- The floor of a tilting camera cradle. 200 a year.
- Datum: tilt axis is y 0, y back; x right as seen from the front, with the roll axis at x 0.5 (mm).
- Two uprights stand on it, with M2.5 threads at x -89.5 and 56.5, y 2 and 14. The shelf must shift 3 each way in y for balance.
- A camera plate lies on top, x -19 to 23, y -2 to 39. It has M2.5 threads at (-14, 11) and (18, 11), a tripod screw of 6.35 at (2, 11) and 3.5 mm holes at (0, 32) and (19, 32) that must stay open. It must shift 3 each way in x.
- A bracket hangs below on M2.5 screws at (-79, 0), (-79, 17) and (-27, 17).
- A cable passes down in a 5 mm sleeve at (49.5, 2) and is tied at (32, 4.5).
- Load: 20 N near mid-span in a hard landing.

Balance decides the holes. Every screw that sets the camera's place runs in a slot with 3 mm of travel each way: fore and aft at the uprights, sideways under the camera plate. The tripod screw and the two open holes get slots as well, so they stay clear wherever the plate sits.

The blank is 3 mm 6061 plate, routed flat. Over the 146 mm between uprights, 20 N gives 730 N mm. Through the tripod slot about 33 mm of width is left, so the stress is about 15 MPa and the sag about a quarter of a millimetre. Three millimetres also holds the bracket's M2.5 threads.

The front edge is straight at y -4. The back reaches y 39 only between x -22 and 40 and slopes away to y 21 at both ends, to save weight. A 4.5 mm hole grips the cable's sleeve, and a 3.2 mm hole takes the tie.

The part in build123d (millimetres):

```python
"""Camera shelf."""

from math import radians, tan
from build123d import *

SIDES = (1, -1)
CLEAR = {2: 2.2, 2.5: 2.7, 3: 3.2, 4: 4.3}
BUSH_HOLE = 4.5
CRADLE_LEFT = -92
CRADLE_RIGHT = 59
SIDE_T = 5
SHELF_T = 3
SHELF_SCREW_Y = (2, 14)
SIDE_XS = (CRADLE_LEFT + SIDE_T / 2, CRADLE_RIGHT - SIDE_T / 2)
LENS_X = 2
TRIPOD_Y = 11
PLATE_SCREWS = 32
TRIPOD_HOLE = 6.6
TRIM = 3
BRACKET_SCREWS = [(-79, 0), (-79, 17), (-27, 17)]
SENSOR_AT = (-53, -3)
SENSOR_SOCKETS = [(18.5, -4), (5, 9.5), (3, -9.5)]
SHELF_BUSH_AT, SHELF_TIE_X = (49.5, 2), 32  # the bus passes the shelf in a bush and is tied under it


def outline(points):
    """A face through (u, v) corners; a third number rounds that corner."""
    corners, ends = [Vector(p[:2]) for p in points], []
    with BuildSketch() as sketch:
        with BuildLine():
            for k, (corner, point) in enumerate(zip(corners, points)):
                back, on = (corners[k - 1] - corner).normalized(), (corners[(k + 1) % len(corners)] - corner).normalized()
                cut = point[2] / tan(radians(back.get_angle(on)) / 2) if len(point) > 2 else 0
                ends.append((corner + back * cut, corner + on * cut))
                if cut:
                    TangentArc(*ends[-1], tangent=-back)
            for (_, start), (end, _) in zip(ends, ends[1:] + ends[:1]):
                Line(start, end)
        make_face()
    return sketch.sketch


SHELF_SCREWS = [(x, y) for x in SIDE_XS for y in SHELF_SCREW_Y]
PLATE_HOLES = [(LENS_X + s * PLATE_SCREWS / 2, TRIPOD_Y) for s in SIDES]
SIGHT_HOLES = [(LENS_X - 2, 32), (LENS_X + 17, 32)]
BUS_Y = SENSOR_AT[1] - SENSOR_SOCKETS[0][1]

with BuildPart() as shelf:
    with BuildSketch():
        add(outline([(CRADLE_LEFT, -4), (CRADLE_RIGHT, -4), (CRADLE_RIGHT, 21, 3), (40, 39, 4), (-22, 39, 8), (CRADLE_LEFT, 21, 3)]))
        with Locations(*SHELF_SCREWS):
            SlotCenterToCenter(2 * TRIM, CLEAR[2.5], rotation=90, mode=Mode.SUBTRACT)
        with Locations(*BRACKET_SCREWS):
            Circle(2.5 / 2, mode=Mode.SUBTRACT)
        with Locations(SHELF_BUSH_AT):
            Circle(BUSH_HOLE / 2, mode=Mode.SUBTRACT)
        with Locations((SHELF_TIE_X, BUS_Y + 3.5)):
            Circle(CLEAR[3] / 2, mode=Mode.SUBTRACT)
        for places, d in ((PLATE_HOLES, CLEAR[2.5]), (SIGHT_HOLES, 3.5), ([(LENS_X, TRIPOD_Y)], TRIPOD_HOLE)):
            with Locations(*places):
                SlotCenterToCenter(2 * TRIM, d, mode=Mode.SUBTRACT)  # under the camera's plate
    extrude(amount=SHELF_T)

result = shelf.part
```
